When the battery of a quadcopter is pushed home it must end at the same place each time, because its 300 g set the aircraft's balance. Provide the end stop. Datum: centre of the plate on which it stands, y rearward.

The pack's rear face comes to y = 66 mm. It is 43 mm wide, its bottom is 1.5 mm above the plate, and its lower edge has a radius of 3 mm. Its sleeve is open at the rear from 6 mm above the plate upward, and the soft cells behind that opening must not be pressed. The plate has two slots along y whose inner edges lie at x = ±15 mm. A strap holds the pack in flight, so the stop feels only a hand's push. Ten a year.

Only a hand's push has to be met, next to soft cells, so a block of adhesive foam is enough and can't cut the sleeve. It sticks to the plate without screws.

The height is 6 mm. That reaches 1.5 mm above the pack's rounded lower edge, so a flat part of the sleeve meets it, and ends where the sleeve's opening begins, so the cells stay free. The length across the aircraft is 28 mm, which fits between the two slots with 1 mm to spare at each end and bonds over its whole face.

It is 6 mm deep along the push, as deep as it is high, so that it doesn't tip. The laser cuts it from 6 mm sheet, with corners of 2 mm radius.

CAD program (build123d, mm):

```python
"""Battery stop. The origin is the middle of its glued face, which goes at x = 0, y = 69 from the plate's centre."""

from build123d import *

BATTERY_STOP = (28, 6, 6)  # behind the pack, where it balances the aircraft
PAD_CORNER = 2


def foam_pad(width, length, thickness):
    with BuildPart() as pad:
        with BuildSketch():
            RectangleRounded(width, length, PAD_CORNER)
        extrude(amount=thickness)
    return pad.part


result = foam_pad(*BATTERY_STOP)
```
